The front half of a toy robot's right shoulder and upper arm. x runs outward from the robot's middle, z up along the arm from the shoulder axis, which lies in the seam.
- Shoulder shaft: 10 mm to x 41; flange 41 to 43.6 with a lug of 13 mm radius, 4 mm wide at its tip, which points straight up at rest; O-ring 7.5 × 2 on a 7.6 mm seat, centred at 44.8; 9 mm tip ending at 50.4.
- The ring alone holds the pose, squeezed by 15 percent. The lug must stop the arm after 112 degrees.
- Back half: 2.3 × 8 screws from behind at (45.6, −11.5) and (53, 7).
- Forearm: fixed by two hexagonal sockets, 6.1 mm across corners, centred on (64, −31) and ending 11.4 mm to each side.
- A soft wire sleeve, 3.5 mm outside, at (64, −35.7), clamped to 3 mm.
- Shoulder cap: two 2.6 mm pegs on the seam, from above, at x 46 and 52.5.
- Torso: its shoulder socket reaches x 37.7 round the shaft, and the arm turns clear of it.
- Pull of 70 N at x 64. 100,000 a year.

A pull at x 64 tries to tip the arm off its shaft, so the shell needs two bearings as far apart as the shaft and the torso allow. Ribs at x 38.2 to 40.6 and 48.2 to 50 give 9.7 mm between middles. The outer one then carries 70 × 24.6/9.7 = 178 N, or 178/(9 × 1.8) = 11 MPa, which ABS bears.

Between them a third rib closes round the O-ring. Its bore of 11 mm presses the 2 mm cord to 1.7, the 15 percent asked for. A shelf 6.8 mm below the axis meets the lug at 112 degrees.

All these are half bores in one moulded shell with 1.3 mm walls. Shaft, ring and sleeve are simply laid in before the back half is screwed on. At the elbow, half a hexagon, 6 mm across corners, stands out on each side and keys the forearm against turning. The screw bosses end in 1 mm spigots that line up the halves.

The model, in build123d:

```python
"""Right upper arm front. The seam lies on z = 0, and the outside looks toward +z.
Up along the arm (the brief's z) is +y. Outward from the robot's middle (the brief's x) is +x in all that follows,
which draws the left arm's half; the mirror at the end makes it the right one's, with outward as -x."""

import math
from collections import namedtuple
from functools import cache
from build123d import *

def tan(degrees):
    return math.tan(math.radians(degrees))


def polar(centre, radius, degrees):
    return centre[0] + radius * math.cos(math.radians(degrees)), centre[1] + radius * math.sin(math.radians(degrees))


WALL = 1.5
LIMB_WALL = 1.3
SKIN_DRAFT, END_DRAFT, DRAFT, PIN_DRAFT = 2, 1.2, 1, 0.6
PLAY = 0.1
RUN = 0.15
TALL = 42  # higher than any shell
CORE_REACH = 7  # a core pin is at most so many diameters long
PILOT, CLEAR, NUT_BOSS = 1.8, 2.6, 4.6
WELL, WELL_BOSS, SPIGOT, SEAT = 4.8, 7.2, 1, 2.6
ELBOW = (64, -31)  # out from the middle, and along the upper arm
FRONT, BACK = OUTER, INNER = 0, 1
ARM_FACE = 38.2
PAULDRON = ((39, -18, 17, 17, 17, 2.1, -1), (43.5, -19.5, 18, 17.3, 17.3, 2.1, -1), (50, -18.5, 17.5, 16, 16, 2.1, -1), (56.5, -12, 15, 12.5, 12.5, 2.1, 1), (60.5, -5, 12, 8, 8, 2, 3),
            (62.3, 1, 8, 3, 3, 2, 4.5))
ARMOUR, ARMOUR_PROUD = ((ARM_FACE, -25), (46.5, -25), (50, -9, 20), (54, -1, 8), (59.5, 2.5, 8), (70, 1), (70, 25), (ARM_FACE, 25)), 0.9
CAP_PEGS = (46, 52.5)
UPPER_ARM = ((-37, 58.5, 69.5, 5, 5, 2), (-31, 56.5, 71, 7.3, 7.3, 2.2), (-20, 53, 67.5, 7.3, 7.3, 2.2), (-10, 48, 63.5, 8, 8, 2.2), (-2, 46, 60, 8, 8, 2.2), (3, 47, 57, 6, 6, 2))
ARM_SCREWS = ((45.6, -11.5), (53, 7))
JOURNAL_D = 10
JOURNAL_FLANGE = (41, 43.6)
RING_BORE, RING_CORD, RING_SQUEEZE = 7.5, 2, 0.15  # the O-ring that holds the arm on its journal by friction
RING_X, RING_SEAT = JOURNAL_FLANGE[1] + 1.2, RING_BORE + PLAY
JOURNAL_TIP_D, JOURNAL_END, TIP_BEARING = 9, 50.4, (48.2, 50)  # the arm's second bearing, beyond the ring
LUG_SHELF = 6.8
SLEEVE_AT = -35.7
SLEEVE_GRIP = 3
ELBOW_HEX, ELBOW_HALF = 6, 11.3
Form = namedtuple("Form", "skin room holes pegs slides", defaults=((), (), ()))


def flowing(rows, count):
    """Rows at even steps, on curves that pass through the given ones and never overshoot them."""
    steps = [math.hypot(b[0] - a[0], max(abs(q - p) for p, q in zip(a[1:4], b[1:4]))) for a, b in zip(rows, rows[1:])]
    rates = [[(q - p) / h for p, q in zip(a, b)] for a, b, h in zip(rows, rows[1:], steps)]
    slopes = [rates[0], *([2 * p * q / (p + q) if p * q > 0 else 0 for p, q in zip(a, b)] for a, b in zip(rates, rates[1:])), rates[-1]]
    out = []
    for i in range(count):
        s, k = i * sum(steps) / (count - 1), 0
        while k < len(steps) - 1 and s > steps[k]:
            s, k = s - steps[k], k + 1
        t, h = s / steps[k], steps[k]
        out.append([(1 + 2 * t) * (1 - t) ** 2 * a + t * (1 - t) ** 2 * h * p + t * t * (3 - 2 * t) * b + t * t * (t - 1) * h * q
                    for a, b, p, q in zip(rows[k], rows[k + 1], slopes[k], slopes[k + 1])])
    return out


def inset(rows, wall, open_ends):
    """The rows of a surface that lies a wall's thickness further in (further out, if negative)."""
    first = rows[0][0] + (-1 if open_ends[0] else wall)
    last = rows[-1][0] - (-1 if open_ends[1] else wall)
    out = []
    for row in rows[::4]:
        at = first + (row[0] - rows[0][0]) * (last - first) / (rows[-1][0] - rows[0][0])
        seen = min(max(at, rows[0][0] - abs(wall) * 0.999), rows[-1][0] + abs(wall) * 0.999)
        near = [(r, math.copysign(math.sqrt(wall**2 - (r[0] - seen) ** 2), wall)) for r in rows if abs(r[0] - seen) < abs(wall)]
        inner, outer = (min, max) if wall > 0 else (max, min)
        low, high, deep = outer(r[1] + d for r, d in near), inner(r[2] - d for r, d in near), inner(r[3] - d for r, d in near)
        if high - low > 2 and deep > 1:
            out.append([at, low, high, deep, *min(near, key=lambda n: abs(n[0][0] - seen))[0][4:]])
    return out


@cache
def body(rows, side=0, wall=0, along="Y", open_ends=(False, False), room=False, sections=20):
    """Half a smooth solid on the parting plane. A row is (place along, from, to, depth of side 0, depth of side 1, fullness[, crest]):
    fullness 2 is an ellipse and 5 nearly square, a pair if the two edges differ; crest is where the depth is greatest.
    With wall, the surface that much further in; a room reaches past the parting and past open ends."""
    rows = [(*r[:3], r[3 + side], *(r[5] if isinstance(r[5], tuple) else (r[5], r[5])), (r[6] - r[1]) / (r[2] - r[1]) if len(r) > 6 else 0.5) for r in rows]
    if wall:
        rows = inset(flowing(rows, 801), wall, open_ends)
    wires, base = [], -1 if room else 0
    for i, (at, low, high, deep, *fullness, share) in enumerate(flowing(rows, sections)):
        crest, lean = low + share * (high - low), tan(SKIN_DRAFT)
        k0, k1 = ((2 ** (-1 / n) - 0.5) / 0.375 for n in fullness)
        d0, d1 = (min(lean * k * deep, 0.2 * reach) for k, reach in ((k0, crest - low), (k1, high - crest)))
        poles = [(low, base), (low + d0, k0 * deep), (crest - k0 * (crest - low - d0), deep), (crest, deep),
                 (crest + k1 * (high - crest - d1), deep), (high - d1, k1 * deep), (high, base)]
        tilt = tan(END_DRAFT) * (1 - 2 * i / (sections - 1))
        points = [(a, at + tilt * z, z) if along == "Y" else (at + tilt * z, a, z) for a, z in poles]
        wires.append(Wire([Edge.make_bspline(points, [0] * 4 + [1] * 3 + [2] * 4, 3), Edge.make_line(points[-1], points[0])]))
    return Solid.make_loft(wires)


def hollow(rows, side=0, wall=WALL, **more):
    return body(rows, side, wall, room=True, **more)


def outline(corners, z=0, shrink=0):
    """A polygon at height z, its sides moved in by shrink; a corner (x, y, r) is rounded."""
    points = [Vector(c[0], c[1], z) for c in corners]
    turn = math.copysign(1, sum(a.cross(b).Z for a, b in zip(points, points[1:] + points[:1])))
    runs = []
    for i, corner in enumerate(corners):
        a, b = (points[i] - points[i - 1]).normalized(), (points[(i + 1) % len(points)] - points[i]).normalized()
        inward = Vector(0, 0, turn).cross(a + b) / (1 + a.dot(b))
        tip, convex = points[i] + inward * shrink, math.copysign(1, a.cross(b).Z * turn)
        if len(corner) == 2:
            runs.append([tip])
            continue
        radius = max(corner[2] - shrink * convex, 0.2)
        reach, centre = radius * tan(a.get_angle(b) / 2), tip + inward * radius * convex
        runs.append([tip - a * reach, centre + (tip - centre).normalized() * radius, tip + b * reach])
    edges = []
    for run, following in zip(runs, runs[1:] + runs[:1]):
        if len(run) == 3:
            edges.append(Edge.make_three_point_arc(*run))
        edges.append(Edge.make_line(run[-1], following[0]))
    return Wire(edges)


def prism(corners, z0, z1, draft=DRAFT, grow=0):
    """The polygon, grown by grow, at z0, and drawn to z1; it narrows on its way by the draft."""
    if not draft:
        return Solid.extrude(Face(outline(corners, z0, -grow)), (0, 0, z1 - z0))
    return Solid.make_loft([outline(corners, z0, -grow), outline(corners, z1, abs(z1 - z0) * tan(draft) - grow)], ruled=True)


def rib(corners, tip):
    """A rib that hangs from a shell's wall down to tip."""
    return prism(corners, tip, TALL, -PIN_DRAFT)


def plate(rows, side, proud, corners, **more):
    """An armour plate: the surface raised by proud, within the polygon."""
    return body(rows, side, -proud, **more) & prism(corners, -1, TALL)


def behind_plate(rows, side, wall, proud, corners, **more):
    """The room behind such a plate, which keeps the wall even there."""
    return hollow(rows, side, wall - proud, **more) & prism(corners, -2, TALL, grow=-WALL)


def oblong(x0, x1, y0, y1, radius=None):
    return [(x, y, radius) if radius else (x, y) for x, y in ((x0, y0), (x1, y0), (x1, y1), (x0, y1))]


def turned(profile, at=(0, 0), axis="Z", ring=False):
    """A round solid from (radius, place along its axis) pairs. The axis is Z through the point at, or X or Y on the parting."""
    points = dict.fromkeys(profile if ring else [(0, profile[0][1]), *profile, (0, profile[-1][1])])
    solid = Solid.revolve(Face(Wire.make_polygon([(r, 0, z) for r, z in points])), 360, Axis.Z)
    return Pos(*at) * {"Z": Rot(0, 0, 37), "X": Rot(0, 90, 0), "Y": Rot(-90, 0, 0) * Rot(0, 0, 90)}[axis] * solid


def post(at, diameter, z0, z1, draft=PIN_DRAFT):
    """A round post of that diameter at z0, which widens toward z1 by the draft."""
    return turned([(diameter / 2, z0), (diameter / 2 + abs(z1 - z0) * tan(draft), z1)], at)


def tube(at, outer, bore, tip, deep=4, step=0, root=TALL):
    """A boss that hangs from a shell's wall down to tip. Its bore has a lead-in, has its size at deep, and is cored on behind a step."""
    def radius(z):
        return bore / 2 + (tip + deep - z) * tan(PIN_DRAFT)

    end = min(tip + CORE_REACH * bore, root)
    inside = [(radius(tip) + 0.2, tip), (radius(tip + 0.3), tip + 0.3)]
    if step:
        inside += [(bore / 2, tip + deep), (bore / 2 - step, tip + deep)]
    inside += [(radius(end) - step, end), *([(0, end), (0, root)] if end < root else [])]
    return turned([*inside, (outer / 2 + (root - tip) * tan(PIN_DRAFT), root), (outer / 2, tip)], at, ring=True)


def nut_boss(at, level=0):
    """The boss that a screw cuts its thread in. Its tip is a spigot, which enters the other half's well boss."""
    return tube(at, NUT_BOSS, PILOT, level - SPIGOT)


def spigot(at):
    return tube(at, NUT_BOSS, PILOT, -SPIGOT, root=0)


def well_boss(at, level=0, root=TALL):
    outer = WELL_BOSS / 2
    return turned([(0, level + SPIGOT), (WELL / 2, level + SPIGOT), (WELL / 2, level), (outer, level), (outer + (root - level) * tan(PIN_DRAFT), root)], at)


def well(at, level=0):
    return turned([(CLEAR / 2, level + SPIGOT / 2), (CLEAR / 2, level + SEAT), (WELL / 2, level + SEAT), (WELL / 2 + (TALL - level - SEAT) * tan(PIN_DRAFT), TALL)], at)


def screwed(skin, room, places, wells, holes=(), pegs=(), slides=()):
    """The form of a half with its screw bosses: wells in the one half, nut bosses in the other."""
    if wells:
        return Form(skin, room - [well_boss(at) for at in places], [*holes, *map(well, places)], pegs, slides)
    return Form(skin, room - [nut_boss(at) for at in places], holes, [*pegs, *map(spigot, places)], slides)


def across(corners, axis, start, end):
    """A polygon (place across, height) drawn along X or Y."""
    plane = Plane.YZ if axis == "X" else Plane.XZ
    sign = 1 if axis == "X" else -1
    return plane * Solid.extrude(Face(outline(corners, sign * start)), (0, 0, sign * (end - start)))


def hexagon(corners, turn=0):
    return [polar((0, 0), corners / 2, turn + 60 * k) for k in range(6)]


def shell(form):
    with BuildPart() as part:
        add(form.skin)
        add([form.room, *form.holes, *(solid for solid, _ in form.slides)], mode=Mode.SUBTRACT)
        if form.pegs:
            add(form.pegs)
    return part.part


@cache
def upper_arm_form(side):
    """Pauldron and upper arm. Its halves close round the shoulder journal, with a bearing on each side of the friction ring, and round the wires' sleeve;
    two hexagons key the forearm on it."""
    x, y = ELBOW
    stub = [(y + a, b) for a, b in hexagon(ELBOW_HEX)[:4]]
    with BuildPart() as skin:
        add(body(PAULDRON, side, along="X"))
        add(plate(PAULDRON, side, ARMOUR_PROUD, ARMOUR, along="X"))
        add(body(UPPER_ARM, side))
        add(across([(a, round(b, 6)) for a, b in stub], "X", x - ELBOW_HALF, x + ELBOW_HALF))
    with BuildPart() as room:
        add(hollow(PAULDRON, side, LIMB_WALL, along="X"))
        add(behind_plate(PAULDRON, side, LIMB_WALL, ARMOUR_PROUD, ARMOUR, along="X"))
        add(hollow(UPPER_ARM, side, LIMB_WALL, open_ends=(True, False)))
        add([rib(oblong(ARM_FACE, JOURNAL_FLANGE[0] - 0.4, -LUG_SHELF - 0.5, 7.5), -2), rib(oblong(RING_X - 0.8, RING_X + 1, -LUG_SHELF - 0.5, 7.5), -2),
             rib(oblong(*TIP_BEARING, -LUG_SHELF - 0.5, 7.5), -2) - post(ARM_SCREWS[1], WELL + 0.4 if side == BACK else PILOT + 1, -3, TALL + 1, 0),
             rib(oblong(ARM_FACE - 0.5, TIP_BEARING[1] - 0.5, -LUG_SHELF - WALL, -LUG_SHELF), -2), rib(oblong(x - 8, x + 8, SLEEVE_AT - 0.7, SLEEVE_AT + 0.7), -2)], mode=Mode.SUBTRACT)
        if side == FRONT:
            add(rib(oblong(TIP_BEARING[1] - 1, ARM_SCREWS[1][0] - 0.8, JOURNAL_TIP_D / 2 + 0.6, 7.3), 0.5) - post(ARM_SCREWS[1], PILOT + 1, -3, TALL + 1, 0), mode=Mode.SUBTRACT)
        journal, ring = JOURNAL_D / 2 + PLAY, RING_SEAT / 2 + RING_CORD * (1 - RING_SQUEEZE)
        add(turned([(journal, 36), (journal, JOURNAL_FLANGE[0] + 1), (ring, JOURNAL_FLANGE[0] + 1), (ring, RING_X + 2)], axis="X"))
        add(turned([((JOURNAL_TIP_D + RUN) / 2, TIP_BEARING[0] - 1), ((JOURNAL_TIP_D + RUN) / 2, JOURNAL_END + 0.5)], axis="X"))
        add(turned([(SLEEVE_GRIP / 2, SLEEVE_AT - 2), (SLEEVE_GRIP / 2, SLEEVE_AT + 2)], (x, 0), "Y"))
        add([turned([(1.3, 12), (1.3, 22)], (at, 0), "Y") for at in CAP_PEGS])
    return screwed(skin.part, room.part, ARM_SCREWS, side == BACK)


@cache
def make_left_upper_arm_front():
    return shell(upper_arm_form(FRONT))


piece = make_left_upper_arm_front()

with BuildPart() as part:
    add(piece.mirror(Plane.YZ), clean=False)

result = part.part
```
